- End piece of a small robot arm: tools bolt to its front, the last joint's collar to its back. 200 a year.
- Datum: the collar's flat land, on the axis. Tool face at z = 26.4 mm, to ISO 9409-1-50-4-M6, dowel at 180°.
- Collar: land 64 to 76 mm in diameter, spigot 64 mm and 2.2 mm high, six M3 threads on a 71 mm circle from 15°, a 3 mm dowel at radius 35 mm, 285°.
- Round the land lies an acrylic light ring, 80 mm outside, its top at z = -0.1 mm. It must carry nothing.
- A circuit board's wires need a space 61 mm across up to z = 12.4 mm.
- A push button at 180° and a socket at 90°, both with 10 mm threads and 13 mm heads, point outward at z = 8.4 mm.
- Worst moment: 28 N m. Dust and splashes.

Nearly every face is round, so the flange is turned from 6061-T6, then drilled from both ends and two sides. It is a cup, 80 mm outside and 61 mm inside, with its floor at 14.4 mm, clear of the wires.

It seats metal on metal on the collar's land, and the light ring keeps its 0.1 mm gap. The six M3 heads are sunk beside the 63 mm boss, 1 mm clear of it, so they stay off the tool's seat. At 28 N m the hardest-loaded screw sees about 4 × 28 / (6 × 0.071) = 263 N.

The M6 threads are 8.5 mm deep, and their drillings stop 1.5 mm above the cup, which keeps it sealed only if they end flat: the 118° point of a common 5 mm drill is itself 1.5 mm long and would reach the cup. So they are drilled short and finished to depth with a flat-bottomed drill. On the collar's side the spigot centres the flange, so the 3 mm dowel only fixes its turn: it sits in a slot 0.6 mm longer than the pin and cannot fight the spigot. Spot faces, 15 mm across, give button and socket flat seats.

The model, in build123d:

```python
"""Tool flange. z = 0 lies 17.6 mm behind the collar's land, so the land is at z = 17.6 and the tool face at z = 44."""

import math
from types import SimpleNamespace
from build123d import *

FLANGE_OUT = 100
SMALL = SimpleNamespace(
    name="Small", size=14, d=80, length=104, axis=56, face=46, ring_t=3.5, cap_d=63, cap_pcd=71.5, cap_screw=(2, 6),
    pilot=30, pilot_h=3, pilot_deep=12, mouth=70, land=63, out_t=5, out_pcd=44, screws=8, clock=22.5, out_screw=(3, 25), out_seat=19.5,
    spline_d=50, spline=(5, 11.5), cup_d=35.6, race_d=53, inner=(11.5, 24), outer=(12, 25.5), gear_d=70, brim=(25.5, 28),
    pcd=64, screw=(3, 25), front=(28, 31), spigot=32.5, hub_d=31, ledge=(33.5, 38), ledge_d=56, case_d=55, floor=(52, 58.5),
    stator_d=50, stator_bore=35, stack=(37.5, 45.5), coil=4, rim=1.6, rotor_bore=26, lead_r=22, lead_d=4,
    bearing=(17, 26, 5), seal=(16, 22, 3), gear_seat=15, inner_seal=(14, 20, 3), tail=(10, 15, 4), tail_shoulder=14, dowel=(3, 8), dowel_at=0,
    bore=12, tube=(11, 1.5), brake_d=39, brake_h=10, brake_pcd=33, brake_screw=(2, 10),
    encoder_d=34, post_r=24, post=(2, 3.5, 15, 3), spacer=(2, 3.5, 5, 4), board_screw=(2, 4), board_d=57, board_hole=10, bundle=2.8,
    sockets={"J1": (20, 0), "J2": (-16, 0), "J3": (1.5, 21), "J4": (-7, -22), "J5": (2.5, -22)},
    amps=1.5, brake=0.3, brake_amps=0.1, rated=14, peak=28)
DOWEL_SLOT = 0.6
COLLAR_H = 15
LIGHT_H = 2.5
TOOL_ROOM = 61
TOOL_PCD = 71
LAND_Z = COLLAR_H + LIGHT_H + 0.1
TOOL_PILOT = (64, 2.5)
TOOL_DOWEL_AT = 285
FLANGE_H = FLANGE_OUT - SMALL.axis
BOSS_D, BOSS_H, RECESS_D, FLANGE_PCD, FLANGE_THREAD, DOWEL_DEEP = 63, 5, 31.5, 50, 8.5, 8.3  # ISO 9409-1-50-4-M6
TOOL_FLOOR, BUTTON_Z, BUTTON_ANGLE, TOOL_SOCKET_ANGLE, SPOT_FACE = 32, 26, 180, 90, 38
PITCH = {2: 0.4, 2.5: 0.45, 3: 0.5, 4: 0.7, 5: 0.8, 6: 1, 8: 1.25, 10: 0.75, 16: 1.5}
CLEAR = {2: 2.4, 2.5: 2.9, 3: 3.4, 4: 4.5, 5: 5.5, 6: 6.6, 8: 9}
DOWN = (Align.CENTER, Align.CENTER, Align.MAX)
CUT, FLIP = Mode.SUBTRACT, Rot(180, 0, 0)


def polar(r, angle, z=0):
    return (r * math.cos(math.radians(angle)), r * math.sin(math.radians(angle)), z)


def circle_of(pcd, count, z=0, start=0):
    return [Pos(*polar(pcd / 2, start + 360 * k / count, z)) for k in range(count)]


def chamfered(points):
    """The corners of an outline; a third number on a corner is its chamfer."""
    out = []
    for k, p in enumerate(points):
        if len(p) == 2:
            out.append(p)
            continue
        for q in (points[k - 1], points[(k + 1) % len(points)]):
            share = p[2] / math.dist(p[:2], q[:2])
            out.append((p[0] + (q[0] - p[0]) * share, p[1] + (q[1] - p[1]) * share))
    return out


def outline(points, plane=Plane.XZ, radius=0):
    points = chamfered(points)
    turn = sum(a[0] * b[1] - a[1] * b[0] for a, b in zip(points, points[1:] + points[:1]))
    with BuildSketch(plane) as sketch:
        Polygon(*(points if turn > 0 else points[::-1]), align=None)
        if radius:
            fillet(sketch.vertices(), radius)
    return sketch.sketch


def holes(places, d, depth):
    """Holes that run down -z from each place."""
    with Locations(*places):
        Cylinder(d / 2, depth, align=DOWN, mode=CUT)


def tapped(places, d, depth):
    """Blind threads, drilled two pitches deeper."""
    holes(places, d, depth)
    holes(places, d - PITCH[d], depth + 2 * PITCH[d])


def reamed(places, d, depth):
    """Blind, and drilled a millimetre deeper."""
    holes(places, d, depth)
    holes(places, d - 0.2, depth + 1)


def slot_ends(at, toward):
    """Where the collar dowel's hole is drawn out to, along the line to the spigot's axis."""
    x, y, _ = Plane(at).to_local_coords(toward.position)
    return [at * Pos(Vector(x, y).normalized() * side * DOWEL_SLOT / 2) for side in (-1, 1)]


def slotted(at, toward, d, depth):
    with BuildSketch(Plane(at)) as slot:
        SlotCenterPoint((0, 0), Plane(at).to_local_coords(slot_ends(at, toward)[1].position), d)
    extrude(slot.sketch, -depth, mode=CUT)


def dowel_deep(j):
    return j.dowel[1] / 2 + 0.5


DOWEL = Pos(-FLANGE_PCD / 2, 0, 0)


def tool_holes(z):
    return circle_of(TOOL_PCD, 6, z, 15)


def tool_port(angle):
    return Rot(0, 0, angle) * Pos(SPOT_FACE, 0, BUTTON_Z) * Rot(0, 90, 0)


def flange_holes(z):
    return circle_of(FLANGE_PCD, 4, z, 45)


def tool_dowel(z):
    return [Pos(*polar(TOOL_PCD / 2 - 0.5, TOOL_DOWEL_AT, z))]


def tool_flange_outline():
    r, step, (pilot, deep) = SMALL.d / 2, FLANGE_H - BOSS_H, TOOL_PILOT
    return [(pilot / 2, LAND_Z, 0.3), (r, LAND_Z), (r, step, 0.8), (BOSS_D / 2, step), (BOSS_D / 2, FLANGE_H, 0.5), (RECESS_D / 2, FLANGE_H, 0.5), (RECESS_D / 2, FLANGE_H - 6),
            (0, FLANGE_H - 6), (0, TOOL_FLOOR), (TOOL_ROOM / 2, TOOL_FLOOR), (TOOL_ROOM / 2, LAND_Z + deep), (pilot / 2, LAND_Z + deep)]


step, ports = FLANGE_H - BOSS_H, [tool_port(BUTTON_ANGLE), tool_port(TOOL_SOCKET_ANGLE)]
with BuildPart() as flange:
    revolve(outline(tool_flange_outline()), Axis.Z)
    holes(tool_holes(step), CLEAR[3], step)
    holes(tool_holes(step), 6, 4.5)
    tapped(flange_holes(FLANGE_H), 6, FLANGE_THREAD)
    reamed([DOWEL * Pos(0, 0, FLANGE_H)], 6, DOWEL_DEEP)
    slotted(tool_dowel(LAND_Z)[0] * FLIP, Pos(0, 0, LAND_Z), SMALL.dowel[0], dowel_deep(SMALL))
    holes([at * Pos(0, 0, 3) for at in ports], 15, 3)
    holes(ports, 10, 10)

result = flange.part
```
